Overspeed protection without electricity: a weight in a turning carrier must fly out at 1,725 rpm and knock a valve open. At the normal 1,529 rpm it must stay put.

Positions run outward from the shaft's axis, along the weight's path. The carrier is 80 mm in diameter. Its cross bore is 20 mm wide from 14 mm outward, 8.5 mm wide from 8 to 14 mm, 12 mm wide from 8 to −15 mm, and 20 mm wide beyond. On that far side a spring with 9 mm inside diameter sits between 8 mm and an M8 locknut at −20 mm, 9.2 mm high. It presses with 39 N and stiffens by 1.95 N/mm. The carrier stops the nut after 5 mm.

The valve's rounded plunger waits at 42 mm and must not be touched in normal running. The weight strikes it sideways at speed. One per machine, 12 a year.

The weight must pull with 39 N at 1,725 rpm, so its shape is a sum of masses. I turn it from C45 bar in two steps: a head of 19.94 mm from 14 to 40 mm, which slides in the 20 mm bore, and an 8 mm tail back to −34 mm, threaded M8 for the nut.

Head, tail and nut together have an unbalance of about 1.2 kg·mm. At 181 rad/s that gives 39 N, and at 1,529 rpm only 31 N. Once it moves, the pull grows by 2.7 N/mm against the spring's 1.95, so it snaps out fully instead of creeping.

At rest the head is flush with the carrier, 2 mm short of the plunger. Thrown out by 5 mm, it lifts the plunger by 3 mm. A 7 mm radius on the head lets the plunger ride up instead of being sheared. The tail ends 6 mm inside the carrier, with a 1 mm chamfer to start the nut. The trip speed is to be set on test.

In the middle of the head's outer face I broach a hexagon socket 4 mm across flats and 4 mm deep, for a key that holds the weight while the nut is turned. Without it the weight couldn't be fitted or set: the locknut drags with a newton metre or more, the spring's 39 N hold the head against turning with only about 0.04 Nm, and a round, flush head gives no grip. The socket is 4.6 mm over its corners, so it stays within the 5.9 mm flat that the 7 mm radius leaves. It takes about 0.5 N off the pull at 1,725 rpm, and the 39 N above are what remains.

CAD program (CadQuery, mm):

```python
"""Trip bolt."""

import cadquery as cq

SLIP = 0.06  # play of a spigot or sliding seat
LEAD_IN = 1  # chamfer of turned edges
TRIP_D = 80
TRIP_TAIL = -34
TRIP_SEAT = 14
SOCKET, SOCKET_DEPTH = 4, 4  # hexagon across flats, for the key that holds the bolt while its nut is turned

bolt = (
    cq.Workplane("XY", origin=(0, 0, TRIP_TAIL))
    .circle(8 / 2)
    .extrude(TRIP_SEAT - TRIP_TAIL)
    .faces(">Z")
    .workplane()
    .circle((20 - SLIP) / 2)
    .extrude(TRIP_D / 2 - TRIP_SEAT)
    .faces("<Z")
    .edges()
    .chamfer(LEAD_IN)
    .faces(">Z")
    .edges()
    .fillet(7)
    .faces(">Z")
    .workplane()
    .polygon(6, 2 * SOCKET / 3**0.5)  # over the corners
    .cutBlind(-SOCKET_DEPTH)
)

result = bolt
```
